Ahead of a small boat thruster's fixed hub the water needs a smooth way in, and lines and fingers must be kept off the turning shaft end. The hub is 40 mm outside and 35 inside; its front face on the shaft's axis is the datum. Two M3 threads open in that face, 14.5 mm to either side, in bosses 8 mm across. The shaft reaches 8 mm forward and carries a 12 mm collar that ends 7.2 mm forward; both spin at up to 3,000 rpm. A 5.5 mm motor lead comes out 12 mm above the axis and runs forward, bending gently outward. Everything floods with sea water. The only load is the flow and the odd knock. Eighty a year.

The part is a curved solid with pockets from both ends. It carries little load, so it is sintered in PA12 without a mould.

The outside leaves the hub's 40 mm edge parallel to the axis and closes in 28 mm, so there is no step in the flow. A pocket 15 mm across and 10 deep clears the collar by 1.5 mm all round and the shaft's end by 2 mm.

Two short arcs of a lip, 34.4 mm across and 2 high, centre the cone in the hub. They stop short of the screw bosses, and the upper one is notched for the lead. A slot 7 mm wide runs forward out of the cone, open at the top, so the lead lies in it and can bend outward. Its floor is 9 mm above the axis, just under the lead, whose underside is at 9.25 mm. The pocket reaches 7.5 mm, which leaves a 1.5 mm wall between them. With a floor at 5 mm and a pocket 16 mm across, the slot would break into the pocket: a line could slip under the lead onto the turning collar, and nothing would keep the lead itself off it.

The screw heads sink in deep bores and seat on 7 mm of material. M3 × 12 screws then hold 5 mm of thread.

The part in build123d (millimetres):

```python
"""Nose cone. z = 0 is the hub's front face; z runs aft and x up."""

from build123d import *

HUB_D, HUB_WALL = 40, 2.5
NOSE_L, NOSE_SCREW_Y, NOSE_SEAT = 28, 14.5, 7
LEAD_X, LEAD_HOLE = 12, 7
COLLAR_D = 12
CLEARANCE = {2.5: 2.9, 3: 3.4, 4: 4.5, 5: 5.5}
DOWN = (Align.CENTER, Align.CENTER, Align.MAX)
SIDES = (-1, 1)

with BuildPart() as cone:
    with BuildSketch(Plane.XZ):
        with BuildLine():
            Spline((HUB_D / 2, 0), (14.5, -17), (0, -NOSE_L), tangents=((0, -1), (-1, -0.3)))
            Polyline((0, -NOSE_L), (0, 0), (HUB_D / 2, 0))
        make_face()
    revolve(axis=Axis.Z)
    with BuildSketch():  # a lip that centres it in the hub
        Circle(HUB_D / 2 - HUB_WALL - 0.3)
        Circle(HUB_D / 2 - HUB_WALL - 2, mode=Mode.SUBTRACT)
        Rectangle(HUB_D, 20, mode=Mode.INTERSECT)
        with Locations((LEAD_X + 4, 0)):
            Rectangle(12, LEAD_HOLE + 1, mode=Mode.SUBTRACT)
    extrude(amount=2)
    Cylinder(COLLAR_D / 2 + 1.5, 10, align=DOWN, mode=Mode.SUBTRACT)
    with BuildSketch():  # the lead's way out, walled off from the collar's pocket
        with Locations((LEAD_X + 7, 0)):
            SlotOverall(20, LEAD_HOLE)
    extrude(amount=-NOSE_L, mode=Mode.SUBTRACT)
    with Locations(*[Location((0, side * NOSE_SCREW_Y, -NOSE_L), (180, 0, 0)) for side in SIDES]):
        CounterBoreHole(CLEARANCE[3] / 2, 3.1, NOSE_L - NOSE_SEAT, depth=NOSE_L)

result = cone.part
```
